This shell is the touch bumper round the front half of a robot vacuum (2.45 kg, 0.27 m/s). Datum: body axis at the floor, z up, nose at -y; mm.
- Outside flush with the body: radius 165 up to z 56, curving in to a crest of radius 153 at z 81.5.
- Moves 4 rearward, guided by two fore-and-aft slots, 3.5 x 7.5, in a flange at z 70.7; their front rounds are centred at radius 146.2, 60° either side of the nose. The flange is also notched for what hangs through it: 5.2 wide at x ±26, back to y -138.5, and 5 wide at x ±47, back to y -132.7. Below it the body's nose is open from z 66 down to z 30.
- Springs at x ±26, z 37, 8 across, 1.2 N each: front ends at y -143.5, but caged at -144 until the shell comes down. The cage's slot is 4.4 wide.
- Light barriers at x ±47, beam at y -139.2, gap 5 wide above z 54.9: clear the beam after 1.2.
- Carries an infrared window, radius 162.1 to 164.2, z 35.5 to 56.5, back to y -37.
- A rim closes it at z 26, with 2.5 holes at radius 158.3, ±24.7° and ±74.3°, for 2.2 x 9.5 thread-forming screws that reach up to z 34.
- 100,000 a year.

The shell must guide itself, load two springs and work two light barriers, so I mould all of that into one ABS piece. Its 2.4 mm wall is open downward, and pegs, ribs and flags hang from the crest along the mould's draw. Only the window's opening needs a slide.

- The guide pegs are about 3.3 mm thick in the 3.5 mm slots. That play lets the shell yaw when it is struck on one side.
- Two ribs reach down to the springs. Each foot is a ramp that starts ahead of the caged spring and pushes it back 0.5 mm as the shell is lowered.
- Each flag's front edge lies 1.2 mm ahead of the beam, which sets the trip.
- Four ribs back the window at radius 162.1, and a nick in the sill clears its gate mark.
- The rim's screws bite into 4 mm posts with 1.75 mm pilots, each tied to the wall by a rib.

The model, in build123d:

```python
"""Bumper shell."""

import functools
import math
from build123d import *

WALL = 2
SLIGHT = 0.6
ROOT = WALL / 4
GATE_SINK = 0.6
PILOT = 1.75
BOSS = 4.4
BOARD_T = 1.6
RADIUS, HEIGHT = 165, 83
CHAMFER_Z = 26
SHOULDER_Z, SHOULDER_ARC, CREST_Z, CREST_R = 56, 36, 81.5, (151.5, 154)
DECK_Z = 75.5
FLANGE_Z = 70.7
OPEN_Z = (30, 66)
BUMPER_WALL = 2.4
BUMPER_END_Y = -14
LIP_R = 144.2
LIP_Z = 71
RIM_SCREW_R = 158.3
RIM_SCREW_ANGLES = (-74.3, -24.7, 24.7, 74.3)
WINDOW_Z, WINDOW_R, WINDOW_END_Y, WINDOW_BEVEL, WINDOW_PLAY = (35.5, 56.5), (162.1, 164.2), -37, 0.12, 0.1
GUIDE_ANGLE, GUIDE_R, GUIDE_D = 60, 146.2, 3.4  # pegs in slots of the housing
RETURN_X = 26
RETURN_Y = (-143.5, -122.5)
RETURN_Z = 37
BARRIER_X, BARRIER_Y, BARRIER_TRIP = 47, -139.2, 1.2  # light barriers, whose beam a flag clears after so much travel
BACKING_ANGLES = (-56, -40, 40, 56)  # ribs behind the window
MAIN_Z = 50


def polar(r, angle):
    return r * math.cos(math.radians(angle)), r * math.sin(math.radians(angle))


def bearing(r, angle):
    """The point at r from the middle, so many degrees to the left of the nose."""
    return polar(r, angle - 90)


def twin(half):
    """A symmetric outline from its left half, which runs from front to rear."""
    return [*half, *((-x, y) for x, y in reversed(half))]


def inset(points, by):
    """An anticlockwise polygon with every side moved inward."""
    moved = []
    for a, b, c in zip(points[-1:] + points[:-1], points, points[1:] + points[:1]):
        m, n = (Vector(p[1] - q[1], q[0] - p[0]).normalized() for p, q in ((a, b), (b, c)))
        moved.append(tuple(Vector(b) + (m + n) * (by / (1 + m.dot(n))))[:2])
    return moved


def outline(points, radius=0):
    turn = sum(a[0] * b[1] - a[1] * b[0] for a, b in zip(points, points[1:] + points[:1]))
    with BuildSketch() as sketch:
        Polygon(*(points if turn > 0 else points[::-1]), align=None)
        if radius:
            fillet(sketch.vertices(), radius)
    return sketch.sketch


def rect(x0, x1, y0, y1, radius=0, grow=0):
    return outline([(x0 - grow, y0 - grow), (x1 + grow, y0 - grow), (x1 + grow, y1 + grow), (x0 - grow, y1 + grow)], radius and radius + grow)


def pad(length, width, at=(0, 0), radius=0):
    return rect(at[0] - length / 2, at[0] + length / 2, at[1] - width / 2, at[1] + width / 2, radius)


def profile(points, rounds=None):
    """A closed section. A third number makes the way to that point an arc of that radius. rounds: the radii of corners, by their place in the list."""
    with BuildSketch() as sketch:
        with BuildLine():
            for a, b in zip(points, points[1:] + points[:1]):
                RadiusArc(a[:2], b[:2], b[2]) if len(b) == 3 else Line(a[:2], b)
        make_face()
        for k, radius in (rounds or {}).items():
            fillet(sketch.vertices().sort_by_distance(points[k][:2])[0], radius)
    return sketch.sketch


def drawn(sketch, z0, z1, angle=0):
    """The sketch at height z0, extruded to z1; its sides lean in by the angle."""
    height = abs(z1 - z0)
    with BuildPart() as prism:
        if angle and len(sketch.edges()) == len(sketch.edges().filter_by(GeomType.LINE)) > 4:  # keeps inside corners sharp
            top = sketch.wire().offset_2d(-height * math.tan(math.radians(angle)), kind=Kind.INTERSECTION)
            loft([sketch, Pos(0, 0, height) * Face(top)], ruled=True)
        else:
            extrude(sketch, height, dir=(0, 0, 1), taper=angle)
    return Pos(0, 0, z0) * (prism.part if z1 > z0 else prism.part.mirror(Plane.XY))


def across(sketch, x0, x1):
    """A section drawn in y and z, extruded along x."""
    return Plane.YZ * drawn(sketch, x0, x1)


def turned(points, rounds=None):
    """A section drawn in radius and height, revolved about z."""
    with BuildPart() as body:
        revolve(Plane.XZ * profile(points, rounds), Axis.Z)
    return body.part


def post(d, z0, z1, angle=0, at=(0, 0)):
    """A round of diameter d at z0 that grows by the angle on its way to z1: a boss from its tip, a hole from its floor."""
    far = d / 2 + abs(z1 - z0) * math.tan(math.radians(angle))
    return Pos(*at) * turned([(0, z0), (d / 2, z0), (far, z1), (0, z1)])


def rib(sketch, z_tip, z_root):
    """A rib whose sketch is its root."""
    return drawn(sketch, z_root, z_tip, SLIGHT)


def both(*shapes):
    return [copy for shape in shapes for copy in (shape, shape.mirror(Plane.YZ))]


def rear_region(y, slope, by=0):
    """All that lies behind two slanted faces, which meet the rim at y."""
    return outline(inset(twin([(RADIUS - 35, y - 35 * slope), (RADIUS + 35, y + 35 * slope), (RADIUS + 35, 200)]), by))


def bumper_form(t, low=CHAMFER_Z):
    """The shell's section, closed toward the floor."""
    return turned([(LIP_R + 0.8 * t, low), (RADIUS - t, low), (RADIUS - 0.33 - t, SHOULDER_Z), (CREST_R[1] - 0.4 * t, CREST_Z - t, t - SHOULDER_ARC),
                   (CREST_R[0] + 0.35 * t, CREST_Z - t), (LIP_R + 1.4 + 0.8 * t, DECK_Z + 0.8 - 0.5 * t), (LIP_R + 0.8 * t, LIP_Z)])


def bumper_ends():
    return drawn(rear_region(BUMPER_END_Y, 0.6), CHAMFER_Z, HEIGHT + 5, 6)


def window_gate_room(outer):
    """A nick in the opening's sill for the vestige of the window's gate."""
    return drawn(rect(-2.5, 2.5, -outer, -WINDOW_R[0]), WINDOW_Z[0] + 1, WINDOW_Z[0] - GATE_SINK)


def window_band(outer, play=0):
    """The window and its bevelled opening, out to that radius."""
    (low, high), (inner, face) = WINDOW_Z, WINDOW_R
    rise = lambda r: WINDOW_BEVEL * (r - face) + play
    band = turned([(inner, low - rise(inner)), (outer, low - rise(outer)), (outer, high + rise(outer)), (inner, high + rise(inner))])
    return band & across(outline([(-200, low - 12), (WINDOW_END_Y + play - 12, low - 12), (WINDOW_END_Y + play, low + 1), (WINDOW_END_Y + play, high - 1),
                                  (WINDOW_END_Y + play - 12, high + 12), (-200, high + 12)], 3), -200, 200)


@functools.cache
def make_bumper_shell():
    envelope = bumper_form(BUMPER_WALL / 2, CHAMFER_Z - 1)
    lean = (HEIGHT - RETURN_Z) * math.tan(math.radians(SLIGHT))
    with BuildPart() as shell:
        add(bumper_form(0))
        add([bumper_form(BUMPER_WALL, CHAMFER_Z - 1), post(2 * (LIP_R + 4), CHAMFER_Z - 1, LIP_Z)], mode=Mode.SUBTRACT)
        # Posts for the rim's screws, ribs on the springs and behind the window, guide pegs and flags
        add([(post(BOSS - 0.4, CHAMFER_Z, HEIGHT, 0.5, bearing(RIM_SCREW_R, angle)) + Location(bearing(RIM_SCREW_R + 3, angle), angle) * rib(pad(2.2, 5), CHAMFER_Z, HEIGHT)) & envelope
             for angle in RIM_SCREW_ANGLES])
        foot, face = OPEN_Z[0] + 0.6, RETURN_Y[0]
        pusher = rib(rect(RETURN_X - 1.2, RETURN_X + 1.2, -RADIUS, face + lean), foot, HEIGHT) & envelope
        add(both(pusher - across(outline([(face - 2.25, foot - 1), (face + 1, foot - 1), (face + 1, foot + 3.3)]), 0, 2 * RETURN_X)))  # its ramp takes the spring off the cage
        fillet(shell.edges(Select.NEW), ROOT)
        add([Location(bearing(RADIUS - 3, angle), angle) * rib(pad(2.3, 7), CHAMFER_Z + 2, HEIGHT) & envelope for angle in BACKING_ANGLES])
        guide = post(GUIDE_D - 0.2, FLANGE_Z - 4.5, HEIGHT, SLIGHT, bearing(GUIDE_R, GUIDE_ANGLE))
        flag = rib(rect(BARRIER_X - 0.85, BARRIER_X + 0.85, BARRIER_Y - BARRIER_TRIP, BARRIER_Y + 1.7, grow=0.25), MAIN_Z + BOARD_T + 5, HEIGHT)
        add(both(guide & bumper_form(0.3), flag & bumper_form(0.3)))
        add([bumper_ends(), window_band(RADIUS + 1, WINDOW_PLAY), window_gate_room(RADIUS + 1)], mode=Mode.SUBTRACT)
        add([post(PILOT, CHAMFER_Z, CHAMFER_Z + 9, at=bearing(RIM_SCREW_R, angle)) for angle in RIM_SCREW_ANGLES], mode=Mode.SUBTRACT)
    return shell.part


result = make_bumper_shell()
```
